This part joins the forearm-roll reducer in the robot's elbow to the forearm. Zero is the reducer's output face, positive toward the forearm.

**Reducer:** the output is 97 mm in diameter and stands 4 mm proud of its case. It has twelve M5 threads on 72 mm, 7.5 mm deep, an O-ring of 56 mm mean diameter in its face, and a 6 mm dowel standing 6 mm out at 36 mm radius and 15°, midway between two threads.

**Collar:** a fixed ring round the reducer, 148.6 mm inside and 178 mm outside, ends at +13.

**Forearm:** its root face lies at +19, with a 104 mm bore 6 mm deep. Twelve M6 screws come from its side on 136 mm, in four groups of three 15° apart, centred on 0°, 90°, 180° and 270°. It has a slot for a 6 mm dowel on the same circle at 45°.

**Cables:** a steel tube of 30 mm outside diameter is fixed in the middle.

Peak torque is 300 N m, with up to 580 N m of tilting. Scale and dust must stay out. 300 a year.

Two bolt circles, 72 and 136 mm, have to be joined within 19 mm, round a cable tube. A turned disc of 6061 does that with all its pilots on one axis.

On the reducer's side a recess 3 mm deep fits over the 97 mm output and centres the disc. A short slot takes the dowel, so pin and pilot don't fight. Twelve M5 screws of class 12.9 go in from the front with heads sunk 10 mm. At 8 kN each, which the aluminium under the heads can bear, and a friction of 0.15 they hold 12 × 8 × 0.15 × 36 = 518 N m, 1.7 times the peak torque.

The forearm centres on a spigot 5 mm high. Its M6 threads are 14 mm deep, in 22 mm of metal.

Against dust, the 147 mm body turns inside the collar with 0.8 mm of gap, and a 168 mm rim overlaps the collar's end 1 mm away. The bend between the two gaps keeps scale off the reducer's seal. The 30 mm bore is a press fit for the tube.

CAD program (build123d, mm):

```python
"""J4 output flange, on the forearm's roll axis. The reducer's output face lies at z = 41, and +z points toward the forearm."""

import math
from typing import NamedTuple
from build123d import *

FOREARM_LENGTH = 825
X, Y, Z = Vector(1, 0, 0), Vector(0, 1, 0), Vector(0, 0, 1)
PITCH = {3: 0.5, 4: 0.7, 5: 0.8, 6: 1, 8: 1.25, 10: 1.5, 12: 1.75, 16: 2}
CLEARANCE = {3: 3.4, 4: 4.5, 5: 5.5, 6: 6.6, 8: 9, 10: 11, 12: 13.5, 16: 17.5}
COUNTERBORE = {4: 8, 5: 10, 6: 11, 8: 15, 10: 18, 12: 20, 16: 34}
LEAD_IN = 0.5
PLAY, WIDE_PLAY = 0.04, 0.1  # off the diameter of a pilot, and of one that is over 100 or anodised
DOWEL, DOWEL_SUNK = 6, 6  # the pin that clocks a link, and how deep it stands on each side


class Holes(NamedTuple):
    """A pattern of holes. at: their mouths; way: out of the metal; kind: drill, ream or tap; head: counterbore, diameter and depth; point: a blind hole ends in the drill's."""
    at: list
    way: Vector
    d: float
    depth: float
    kind: str = "drill"
    through: bool = True
    head: tuple = (0, 0)
    pitch: float = 0
    point: bool = False


class Cut(NamedTuple):
    """A milled face, pocket or bore: the outline round these circles (centre on the floor, radius), from the floor along way.
    cored: the diameter that is open already; fit: a seat of H7 with a lead-in; through: it has no floor."""
    circles: list
    way: Vector
    depth: float
    cored: float = 0
    fit: bool = False
    through: bool = False


def facing(at, way):
    return Plane(origin=at, x_dir=Y if abs(way.X) > 0.9 else X, z_dir=way)


def spots(at, way, places):
    return [facing(at, way).from_local_coords((u, v, 0)) for u, v in places]


def polar(r, degrees):
    return r * math.cos(math.radians(degrees)), r * math.sin(math.radians(degrees))


def bolt_circle(at, way, pcd, count, start=0):
    return spots(at, way, [polar(pcd / 2, start + 360 * k / count) for k in range(count)])


def clear(at, way, m, depth, sunk=0):
    return Holes(at, way, CLEARANCE[m], depth, head=(COUNTERBORE[m], sunk) if sunk else (0, 0))


def tapped(at, way, m, depth, through=False, pitch=0, head=(0, 0)):
    return Holes(at, way, m, depth, "tap", through, head, pitch or PITCH[m])


def reamed(at, way, d, depth, through=False, point=False):
    return Holes(at, way, d, depth, "ream", through, point=point)


def slot(a, b, way, d, depth, through=False):
    return Cut([(Vector(a), d / 2), (Vector(b), d / 2)], way, depth, through=through)


def pin_slot(at, way, along, d, depth):
    """It takes a dowel, and holds it only across the slot, so that it doesn't fight the pilot."""
    return slot(*(Vector(at) - way * depth + along.normalized() * side / 2 for side in (-1, 1)), way, d + PLAY, depth)


def flat_circles(cut):
    """The plane of a cut's floor, and its circles in that plane, anticlockwise."""
    plane = facing(cut.circles[0][0], cut.way)
    flat = [(*tuple(plane.to_local_coords(p))[:2], r) for p, r in cut.circles]
    area = sum(a[0] * b[1] - a[1] * b[0] for a, b in zip(flat, flat[1:] + flat[:1]))
    return plane, flat if area >= 0 else flat[::-1]


def wraps(circles):
    """A line drawn taut round circles (u, v, r), anticlockwise; a negative r is hollow. For each: the angles of the normal where it arrives and leaves."""
    leave = [math.atan2(b[1] - a[1], b[0] - a[0]) - math.acos((a[2] - b[2]) / math.dist(a[:2], b[:2])) for a, b in zip(circles, circles[1:] + circles[:1])]
    return [(a, a + (b - a) % math.tau if c[2] > 0 else a - (a - b) % math.tau) for c, a, b in zip(circles, leave[-1:] + leave, leave)]


def outline(circles, plane=Plane.XY, grow=0):
    """That line as a face on a plane, grown all round."""
    circles = [(u, v, r + grow) for u, v, r in circles]
    if len(circles) == 1:
        u, v, r = circles[0]
        return Face(Wire.make_circle(r, plane.shift_origin(plane.from_local_coords((u, v, 0)))))
    arcs = [[plane.from_local_coords((u + r * math.cos(t), v + r * math.sin(t), 0)) for t in (a, (a + b) / 2, b)] for (u, v, r), (a, b) in zip(circles, wraps(circles))]
    return Face(Wire([e for arc, after in zip(arcs, arcs[1:] + arcs[:1]) for e in (Edge.make_three_point_arc(*arc), Edge.make_line(arc[2], after[0]))]))


def spun(profile, plane=Plane.XY):
    """The profile [(r, z), ...] turned about the plane's normal."""
    return Solid.revolve(Face(Wire.make_polygon([plane.from_local_coords((r, 0, z)) for r, z in profile])), 360, Axis(plane.origin, plane.z_dir))


def broken(profile, size=LEAD_IN):
    """A turned profile, anticlockwise, with its square outside corners chamfered."""
    out = []
    for a, b, c in zip(profile[-1:] + profile, profile, profile[1:] + profile[:1]):
        p, q = (Vector(*b) - Vector(*a)).normalized(), (Vector(*c) - Vector(*b)).normalized()
        square = b[0] > 0 and p.cross(q).Z > 0.99
        out += [(b[0] - size * p.X, b[1] - size * p.Y), (b[0] + size * q.X, b[1] + size * q.Y)] if square else [b]
    return out


def cutters(cuts):
    """What milled faces, pockets and bores take away."""
    for cut in cuts:
        plane, circles = flat_circles(cut)
        if cut.fit:
            r = circles[0][2]
            yield spun([(0, 0), (r, 0), (r, cut.depth - LEAD_IN), (r + LEAD_IN, cut.depth), (0, cut.depth)], plane)
        else:
            yield Solid.extrude(outline(circles, plane), cut.way * cut.depth)


def drills(holes):
    """What a pattern of holes takes away. A blind thread is drilled three pitches deeper."""
    r, (head, sunk) = holes.d / 2, holes.head
    profile = [(head / 2, 0), (head / 2, -sunk), (r, -sunk)] if head else [(r, 0)]
    profile += [(r, -holes.depth)]
    if holes.kind == "tap" and not holes.through:
        core = r - holes.pitch / 2
        profile += [(core, -holes.depth), (core, -holes.depth - 3 * holes.pitch)]
    drill = spun([(0, 0), *profile, (0, profile[-1][1] - 0.3 * holes.d * holes.point)])
    return [drill.moved(facing(p, holes.way).location) for p in holes.at]


def turned(profile):
    with BuildPart() as piece:
        with BuildSketch(Plane.XZ):
            Polygon(*profile, align=None)
        revolve(axis=Axis.Z)
    return piece.part


class Reducer(NamedTuple):
    """A reducer with its own output bearing. Its flange seats on z = 0, the pilot lies below and the output above."""
    od: float
    flange: float
    screws: tuple  # circle, count, thread, first angle
    pilot: tuple  # diameter, depth
    body: tuple  # diameter, height
    output: tuple  # diameter, height
    output_screws: tuple  # circle, count, thread, first angle, depth
    pin: tuple  # the dowel in the output: radius, angle
    shaft: float  # the input, where it passes through
    floor: float = 2  # where the output begins
    sunk: float = 0
    hollow: bool = True
    face_ring: float = 0  # mean diameter of the O-ring in the output face


J4_GEAR = Reducer(147, 11, (132, 12, 5, 0), (115, 32.5), (115, 21), (97, 25), (72, 12, 5, 0, 7.5), (36, 15), 44, face_ring=56)


def output_screws(gear, at, way):
    pcd, count, _, start, _ = gear.output_screws
    return bolt_circle(at, way, pcd, count, start)


def output_pin(gear, at, way):
    return spots(at, way, [polar(*gear.pin)])[0]


def clocking(gear, at, way):
    """The slot in the link that lies on a reducer's output; way: out of that output."""
    pin = output_pin(gear, at, way)
    return pin_slot(pin, -way, pin - Vector(at), DOWEL, DOWEL_SUNK + 0.5)


NOSE_FACE = -304
COLLAR_FRONT = -358
J4_SEAT = -320
J4_TUBE_OD = 30
ROOT_R = 83
ROOT_FACE = 461
ROOT_PCD = 136
ROOT_PILOT = 104
ROOT_DOWEL = polar(ROOT_PCD / 2, 45)


def root_screws(y):
    return spots((0, y, 0), -Y, [polar(ROOT_PCD / 2, side + step) for side in (0, 90, 180, 270) for step in (-15, 0, 15)])


def fit(d):
    return (d - (PLAY if d <= 100 else WIDE_PLAY)) / 2


COLLAR_L = NOSE_FACE - COLLAR_FRONT
COLLAR_SEAT = NOSE_FACE - J4_SEAT
J4_FACE, J4_FRONT = COLLAR_SEAT + J4_GEAR.output[1], NOSE_FACE + FOREARM_LENGTH - ROOT_FACE
J4_FLANGE = broken([(J4_TUBE_OD / 2, J4_FACE), (J4_GEAR.output[0] / 2, J4_FACE), (J4_GEAR.output[0] / 2, J4_FACE - 3), (J4_GEAR.od / 2, J4_FACE - 3), (J4_GEAR.od / 2, COLLAR_L + 1), (ROOT_R + 1, COLLAR_L + 1),
                    (ROOT_R + 1, J4_FRONT), (fit(ROOT_PILOT), J4_FRONT), (fit(ROOT_PILOT), J4_FRONT + 5), (J4_TUBE_OD / 2, J4_FRONT + 5)])
J4_FLANGE_HOLES = {
    "reducer": clear(output_screws(J4_GEAR, Z * (J4_FRONT + 5), Z), Z, 5, J4_FRONT + 5 - J4_FACE, sunk=10),
    "forearm": tapped([Vector(p.X, p.Z, J4_FRONT) for p in root_screws(0)], Z, 6, 14),
    "dowel": reamed([Vector(*ROOT_DOWEL, J4_FRONT)], Z, DOWEL, DOWEL_SUNK)}
J4_FLANGE_CUTS = {"clocking": clocking(J4_GEAR, Z * J4_FACE, Z)}
blank = turned(J4_FLANGE)
cuts = J4_FLANGE_CUTS
holes = J4_FLANGE_HOLES

with BuildPart() as piece:
    add(blank)
    for cutter in cutters((cuts or {}).values()):
        add(cutter, mode=Mode.SUBTRACT)
    for pattern in (holes or {}).values():
        add(drills(pattern), mode=Mode.SUBTRACT)

result = piece.part
```
